On a toy rover's deck a small camera mast folds back by hand. This piece is its foot mounting. Datum: the deck's top, midway between two mounting holes; y is rearward.

- The deck has two hexagonal holes, 2.52 mm across flats and 4.8 mm deep, at x = ±10.
- The mast's foot is 8.6 mm wide and 3.7 mm in radius, with sprung jaws that open forward and snap onto a round 2.6 mm pivot, 8 mm above the deck.
- A toe on the foot reaches 4.2 mm forward of the pivot, its underside 4.9 mm above the deck. It must meet a stop when the mast leans about 10 degrees forward.
- Backward the mast swings to 93 degrees, unhindered.
- The solar cell's recess begins 6.7 mm behind the datum.
- Fitted by a child, without tools; 100,000 a year.

The mast's jaws do the springing, so this piece only has to be stiff. It is one ABS moulding: a low frame, two upright cheeks, and a fixed 2.6 mm bar between them at 8 mm height.

A bar between cheeks would normally need a slide. Here the frame has a window under the bar, and the mould's core rises through it to the middle of the bar. The cavity forms the upper half, so the tool opens straight.

The cheeks stand 9.0 mm apart at the bar. The foot runs on a small raised pad round each end of the bar; the two pads stand 8.8 mm apart and leave it 0.1 mm a side.

The frame's front wall is 4.3 mm high. The toe passes over it with the mast upright, and lands on it about 10 degrees further forward.

Two round 2.6 mm pegs press into the deck's hexagonal holes, gripping on six lines. Two studs at the front are decoration.

The part in CadQuery (millimetres):

```python
"""Mast base. A frame with two cheeks and a bar between them; its front wall stops the mast's toe."""

import cadquery as cq

SIDES = (1, -1)  # the rover's left is +x, its nose points to -y
DRAFT = 1
DEEP_DRAFT = 0.6
HINGE_D = 2.6
MAST_Z = 8
BASE_PEGS = 10
BASE_PEG_D = 2.6
BASE_PEG_L = 4.8
DRUM_R = 3.7
DRUM_X = 4.3
BASE_H = 4.3
FORK_GAP = 0.1
FORK_T = 1.4
BASE_WINDOW = (-1.8, 3.4)
STUDS = [(s * 5.2, -5) for s in SIDES]


def both(half):
    """A symmetric outline from its +x half."""
    return [*half, *((-u, v) for u, v in half[::-1])]


def arched(start, end, r):
    """A strip from the top of the base to a half round about the hinge, extruded along x."""
    return (
        cq.Workplane("YZ", origin=(start, 0, 0))
        .moveTo(-r, MAST_Z)
        .lineTo(-r, BASE_H)
        .lineTo(r, BASE_H)
        .lineTo(r, MAST_Z)
        .threePointArc((0, MAST_Z + r), (-r, MAST_Z))
        .close()
        .extrude(end - start)
    )


inner = DRUM_X + FORK_GAP
outer = inner + FORK_T + 0.1

outline = both([(2, -4.9), (3.4, -3.9), (7.6, -3.9), (7.6, 4.6), (3.4, 4.6), (2, 5.4)])
frame = cq.Sketch().polygon([*outline, outline[0]]).vertices().fillet(0.4)
part = cq.Workplane("XY").placeSketch(frame).extrude(BASE_H, taper=DRAFT)

window = (
    cq.Workplane("XY", origin=(0, sum(BASE_WINDOW) / 2, 0))
    .rect(2 * (inner + 0.05), BASE_WINDOW[1] - BASE_WINDOW[0])
    .extrude(BASE_H, taper=DEEP_DRAFT)
)
part = part.cut(window)

for s in SIDES:
    wing = (
        cq.Workplane("XY", origin=(s * (7 + 12.3) / 2, 0, 0))
        .rect(12.3 - 7, 4)
        .extrude(3)
        .edges("|Z")
        .fillet(0.6)
    )
    drafted = (
        cq.Workplane("XY", origin=(s * (inner + 0.05 + outer) / 2, 0, BASE_H))
        .rect(outer - inner - 0.05, 2 * MAST_Z)
        .extrude(2 * MAST_Z - BASE_H, taper=DEEP_DRAFT)
    )
    cheek = arched(s * inner, s * outer, DRUM_R + 0.1).intersect(drafted)
    # the foot runs on this pad
    cheek = cheek.union(arched(s * (inner + 0.01), s * (inner + 0.5), HINGE_D / 2 + 0.4))
    peg = (
        cq.Workplane("XY", origin=(s * BASE_PEGS, 0, 0))
        .circle(BASE_PEG_D / 2)
        .extrude(-BASE_PEG_L)
        .faces("<Z")
        .chamfer(0.4)
    )
    part = part.union(wing).union(cheek).union(peg)

bar = cq.Workplane("YZ").center(0, MAST_Z).circle(HINGE_D / 2).extrude(inner + 0.5, both=True)
part = part.union(bar)

for x, y in STUDS:
    stud = (
        cq.Workplane("XZ", origin=(x, y, 0))
        .polyline([(0, 0), (2, 0), (1.95, 2), (1.25, 2), (1.2, 3.7), (0.7, 4.3), (0, 4.3)])
        .close()
        .revolve(360, (0, 0, 0), (0, 1, 0))
    )
    part = part.union(stud)

result = part
```
